Shaft for a mitre gear in a robot's wrist. The same shaft serves at the belt pulley and at the final reducer. Datum: the crossing point of the gear axes, z outward.

- Mitre gear: bore Ø20 with a keyway for 6 mm keys, from z = 22 to 54. Teeth centred at z = 26, mean radius 26 mm.
- Ball bearings 25 × 52 × 15 at z = 54 to 69 and 117 to 132.
- Shaft seal for Ø32, its lip at z = 110.5.
- Outer end: a pulley or pinion, bore Ø20 with the same keyway. The pulley, behind a spacer at z = 132 to 149, ends at z = 187 and is held by a washer and an M6 screw, as is the mitre gear at z = 22. The belt runs at a radius of 42 mm, centred at z = 168.5.
- Torque 43 N m at peak, both ways; 3,000 rpm; grease.
- 400 a year.

Torque comes in at one end and leaves at the other, with gear and pulley both overhung. The tooth force is 43 / 0.026 = 1,650 N. At the end of the inner keyway, 26.5 mm from the teeth, it bends the shaft by 44 N m. Counting only the 16.5 mm core under the slot, that is about 100 MPa, or 130 with the twist, which 42CrMo4 bears with ample margin for reversing load. The belt pulls with 43 / 0.042 = 1,020 N, or about 1,500 N with its pretension. At the outer Ø20 step, 37 mm away, that bends the shaft by 56 N m, but on the full 20 mm: about 70 MPa, or 85 with the twist.

The shaft is turned, with diameters that step up toward the middle: 20, 25, 32, 25, 20. The Ø32 length from z = 69 to 117 gives both bearings a shoulder and carries the seal. It is hardened and ground under the lip, which would otherwise wear a groove.

The seal is pushed on from the outer end, against its lip, and the 0.5 mm chamfer at z = 117 is too short and steep for that: the lip could fold or be cut. It needs a slope of 15 to 25° that starts at Ø29. Turned on the shaft, this would cut the bearing's shoulder from 3 mm to 2, where it needs 2.8, so the seal is fitted over a greased steel sleeve with that slope. The sleeve slips over the shaft's outer end up to the shoulder, and its skirt, 0.5 mm thick, covers the edge and the next 2 mm of the Ø32. From there the lip slides onto the ground length, and the sleeve is drawn off before the outer bearing goes on. It is a fitting tool and no part of the wrist.

The ends stop at z = 23 and 186, 1 mm short of gear and pulley, so the washers clamp those and not the shaft. Both keyways take 28 mm keys. Each flank bears 4,300 N on 22 × 2.5 mm, or 78 MPa.

CAD program (CadQuery, mm):

```python
"""Bevel shaft."""

import cadquery as cq

SHAFT_PLAY = 0.02

# M6 tapped holes in both ends
THREAD, PITCH, TAP_DRILL = 6, 1, 5
THREAD_DEPTH = 18
DRILL_DEPTH = THREAD_DEPTH + 2.5 * PITCH

KEY_SHAFT, KEY_WIDTH, KEY_SUNK = 20, 6, 3.5

SHAFT_END = 186
WRIST_KEY, OUTER_KEY_Z = 28, 170.5  # length and middle; at peak torque its flanks bear 78 MPa
BEARING_BORE, BEARING_WIDTH = 25, 15  # 6205
MITRE_TOE = 22
MITRE_BACK = 54
SLEEVE_NOSE = MITRE_BACK
SLEEVE_END = 132

BEVEL_SEAL = (32, 45, 7)  # fitted from the outer end, over a tapered sleeve that covers the shoulder's edge
SHOULDERS = (SLEEVE_NOSE + BEARING_WIDTH, SLEEVE_END - BEARING_WIDTH)
SHAFT_ENDS = KEY_SHAFT - SHAFT_PLAY
SHAFT_START = MITRE_TOE + 1
SHAFT_KEYS = (38.5, OUTER_KEY_Z)  # middles
EDGE = 0.5

r_end, r_bearing, r_seal = SHAFT_ENDS / 2, BEARING_BORE / 2, BEVEL_SEAL[0] / 2

# (radius, height) corners, with every outer edge broken
SHAFT_PROFILE = [
    (0, SHAFT_START),
    (r_end - EDGE, SHAFT_START),
    (r_end, SHAFT_START + EDGE),
    (r_end, MITRE_BACK + 0.5),
    (r_bearing - EDGE, MITRE_BACK + 0.5),
    (r_bearing, MITRE_BACK + 0.5 + EDGE),
    (r_bearing, SHOULDERS[0]),
    (r_seal - EDGE, SHOULDERS[0]),
    (r_seal, SHOULDERS[0] + EDGE),
    (r_seal, SHOULDERS[1] - EDGE),
    (r_seal - EDGE, SHOULDERS[1]),
    (r_bearing, SHOULDERS[1]),
    (r_bearing, SLEEVE_END - 0.5 - EDGE),
    (r_bearing - EDGE, SLEEVE_END - 0.5),
    (r_end, SLEEVE_END - 0.5),
    (r_end, SHAFT_END - EDGE),
    (r_end - EDGE, SHAFT_END),
    (0, SHAFT_END),
]

shaft = cq.Workplane("YZ").polyline(SHAFT_PROFILE).close().revolve(360, (0, 0, 0), (0, 1, 0))

keyways = (
    cq.Workplane("YZ", origin=(KEY_SHAFT / 2 - KEY_SUNK, 0, 0))
    .pushPoints([(0, middle) for middle in SHAFT_KEYS])
    .slot2D(WRIST_KEY, KEY_WIDTH, 90)
    .extrude(KEY_SUNK + 1)
)

# The tapped hole, running down from the origin
core = TAP_DRILL / 2
end_thread = (
    cq.Workplane("YZ")
    .polyline([
        (0, 0.6),
        (THREAD / 2, 0.6),
        (THREAD / 2, -THREAD_DEPTH),
        (core, -THREAD_DEPTH),
        (core, -DRILL_DEPTH),
        (0, -DRILL_DEPTH - 0.6 * core),
    ])
    .close()
    .revolve(360, (0, 0, 0), (0, 1, 0))
)
outer_screw = end_thread.translate((0, 0, SHAFT_END))
inner_screw = end_thread.rotate((0, 0, 0), (1, 0, 0), 180).translate((0, 0, SHAFT_START))

result = shaft.cut(keyways).cut(outer_screw).cut(inner_screw)
```
